The left hand of our toy robot is two shells; the outer one, with all four fingers, is drawn. You do the palm side.

Datum: wrist axis x, forearm's end face at x = 0, seam at z = 0, y to the back. The forearm's end wall runs from x = -3.2 to 0 and has a 14.5 mm bore. The hand turns ±90° in it, must not pull out, and is held by the friction of a 12 × 1.5 mm O-ring in that bore, squeezed by 15%. Behind the wall 19 mm is free across.

At the seam the glove is 23 mm wide at x = 0.4, 29 at x = 14 and ends at x = 24. Half a thumb, 9 mm thick and 23 long, starts at (7, -9) and points 32° toward -y. The outer shell's 5.5 mm post at (13, 0) stands 1 mm past the seam, with a pilot for a 2.6 × 10 screw.

The hand carries 20 g. We need 100,000 a year.

Half of a flanged neck does the wrist's work: the forearm's two shells close round it, so nothing has to snap or be screwed there. The neck is 14.2 mm across in the 14.5 mm bore. Its 18 mm flange, about 2 mm thick, lies 0.4 mm behind the wall and can't pass it. The groove's floor is 11.95 mm across, which leaves the ring 1.275 mm of its 1.5 mm cord, the 15% wanted. An 8.8 mm core through the neck keeps the section under the groove near 1.6 mm.

It is moulded in ABS with a 2 mm palm wall, opening square to the seam.

One screw is enough for so small a shell. Its well at (13, 0) has a 5.7 mm socket for the post, 2.5 mm of plastic under the head and a 5.6 mm bore for the head, sunk into the palm. The half thumb is solid outside the palm. At up to 4.6 mm it is the thickest spot and sets the cooling time.

CAD program (CadQuery, mm):

```python
"""Left hand inner."""

import math
import cadquery as cq

GLOVE = ((0.4, -11.5, 11.5, 10.5, 10, 2.4), (6, -13, 13, 10, 9, 2.8), (14, -14.5, 14.5, 9.5, 8, 3.2), (20, -14.8, 14.8, 8, 7, 3.4), (24, -14.5, 14.5, 6.2, 5, 3.8))
WALL = 2
DRAFT = 1
PIN_DRAFT = 0.6
SKIN_DRAFT = 2
CLEAR_OF = 45  # a height that lies outside every half shell
SCREW_HOLE = 2.9
POST_D, WELL_D, WELL_BORE, SOCKET_DEPTH = 5.5, 8, 5.6, 1  # a post of one half enters the end of a screw well of the other
SEAT_THICK = 2.5  # under a screw's head
SMALL_RING = (12, 1.5)
SHANK_SQUEEZE = 0.15
HAND_SCREWS = ((13, 0),)
WRIST_BORE, WRIST_WALL, WRIST_FLANGE = 14.5, 3.2, 18
THUMB_ROOT, THUMB_ANGLE, THUMB_LENGTH = (7, -9), -32, 23


def smooth(rows, count):
    """Rows at even steps, on curves that pass through the given ones without overshooting them."""
    steps = [math.hypot(b[0] - a[0], max(abs(v - u) for u, v in zip(a[1:5], b[1:5]))) for a, b in zip(rows, rows[1:])]
    rates = [[(v - u) / h for u, v in zip(a, b)] for a, b, h in zip(rows, rows[1:], steps)]
    slopes = [rates[0], *([2 * p * q / (p + q) if p * q > 0 else 0 for p, q in zip(a, b)] for a, b in zip(rates, rates[1:])), rates[-1]]
    out = []
    for i in range(count):
        s, k = i * sum(steps) / (count - 1), 0
        while k < len(steps) - 1 and s > steps[k]:
            s, k = s - steps[k], k + 1
        t, h = s / steps[k], steps[k]
        out.append([(1 + 2 * t) * (1 - t) ** 2 * a + t * (1 - t) ** 2 * h * p + t * t * (3 - 2 * t) * b + t * t * (t - 1) * h * q
                    for a, b, p, q in zip(rows[k], rows[k + 1], slopes[k], slopes[k + 1])])
    return out


def profile(rows, wall):
    """The rows of a skin, closely spaced, at that depth under it."""
    fine = smooth(rows, 400)
    if not wall:
        return fine
    first, last = fine[0][0] + wall, fine[-1][0] - wall
    out = []
    for x in (first + (last - first) * (1 - math.cos(math.pi * k / 120)) / 2 for k in range(121)):
        near = [(row, math.sqrt(max(wall ** 2 - (row[0] - x) ** 2, 0))) for row in fine if abs(row[0] - x) <= wall + 1e-6]
        sizes = [sign * min(sign * row[i] - reach for row, reach in near) for i, sign in ((1, -1), (2, 1), (3, 1), (4, 1))]
        out.append([x, *sizes, max(near, key=lambda pair: pair[1])[0][5]])
    return out


def section(x, y0, y1, high, n, base, rake):
    """Half a rounded outline across X, standing on the seam. It leans in for draft, and rake tips its plane."""
    middle, half = (y0 + y1) / 2, (y1 - y0) / 2
    lean, rise, points = min(math.tan(math.radians(SKIN_DRAFT)) * high, 0.3 * half), high - base, []
    for k in range(17):
        c, s = math.cos(k * math.pi / 16), math.sin(k * math.pi / 16) * (0 < k < 16)
        u, v = (w / (abs(c) ** n + s ** n) ** (1 / n) for w in (c, s))
        points.append(cq.Vector(x + rake * (base + rise * v), middle + (half - lean * v) * u, base + rise * v))
    ways = [cq.Vector(way * rake * rise, -lean, way * rise) * (math.pi / 16) for way in (1, -1)]
    return cq.Wire.assembleEdges([
        cq.Edge.makeSpline(points, tangents=ways, parameters=list(range(17)), scale=False),
        cq.Edge.makeLine(points[-1], points[0]),
    ])


def body(rows, wall=0):
    """The inner half of a skin, above its seam at z = 0; with a wall, what lies that deep under the skin, reaching past the seam."""
    first, last = rows[0][0], rows[-1][0]
    sections = []
    for x, y0, y1, _, high, n in smooth(profile(rows, wall), 26):
        rake = math.tan(math.radians(DRAFT)) * (1 - 2 * (x - first) / (last - first))
        sections.append(section(x, y0, y1, high, n, -0.5 if wall else 0, rake))
    return cq.Workplane(obj=cq.Solid.makeLoft(sections))


def shank_groove(ring, bore, along):
    """Profile points of the groove in a neck for a friction ring that rubs in that bore."""
    floor, half = bore / 2 - (1 - SHANK_SQUEEZE) * ring[1], ring[1] * 0.62
    return [(along - half - 0.1, bore / 2 - 0.15), (along - half, floor), (along + half, floor), (along + half + 0.1, bore / 2 - 0.15)]


flange = -WRIST_WALL - 0.4
screw = (*HAND_SCREWS[0], 0)
flare = math.tan(math.radians(PIN_DRAFT))

# Half of the wrist's neck
neck = (
    cq.Workplane("XY")
    .polyline([
        (flange - WALL - 0.4, 0), (flange - WALL, WRIST_FLANGE / 2), (flange - 0.1, WRIST_FLANGE / 2), (flange, WRIST_BORE / 2 - 0.15),
        *shank_groove(SMALL_RING, WRIST_BORE, -WRIST_WALL / 2), (1.5, WRIST_BORE / 2 - 0.15), (1.5, 0),
    ])
    .close()
    .revolve(180, (0, 0, 0), (1, 0, 0))
)

# Half of the thumb
along_thumb = (math.cos(math.radians(THUMB_ANGLE)), math.sin(math.radians(THUMB_ANGLE)), 0)
thumb = (
    cq.Workplane(cq.Plane(origin=(*THUMB_ROOT, 0), xDir=along_thumb, normal=(0, 0, 1)))
    .polyline([
        (0, 0), (0.4, 4.6), (12, 4.3), (13.2, 3.6), (14.4, 3.9),
        (THUMB_LENGTH - 2.2, 3.4), (THUMB_LENGTH - 0.6, 2.2), (THUMB_LENGTH, 0),
    ])
    .close()
    .revolve(180, (0, 0, 0), (1, 0, 0))
)

# The room inside, which leaves the screw well standing
well = cq.Solid.makeCone(WELL_D / 2, WELL_D / 2 + CLEAR_OF * flare, CLEAR_OF, screw)
room = (
    cq.Workplane("XZ")
    .polyline([(flange - 3, 0), (flange - 3, -4.4), (4, -4.4), (4, 0)])
    .close()
    .revolve(360, (0, 0, 0), (1, 0, 0))
    .union(body(GLOVE, WALL))
    .cut(cq.Workplane(obj=well))
)

# The socket for a post, the screw's hole, and the well for its head
socket, seat = POST_D / 2 + 0.1, SOCKET_DEPTH + SEAT_THICK
well_hole = (
    cq.Workplane("XZ", origin=screw)
    .polyline([
        (0, -1), (socket + 0.15, -1), (socket, SOCKET_DEPTH), (SCREW_HOLE / 2, SOCKET_DEPTH), (SCREW_HOLE / 2, seat),
        (WELL_BORE / 2, seat), (WELL_BORE / 2 + flare * (CLEAR_OF - seat), CLEAR_OF), (0, CLEAR_OF),
    ])
    .close()
    .revolve(360, (0, 0, 0), (0, 1, 0))
)

part = neck.union(body(GLOVE)).union(thumb).cut(room).cut(well_hole)

result = part.mirror("XY")
```
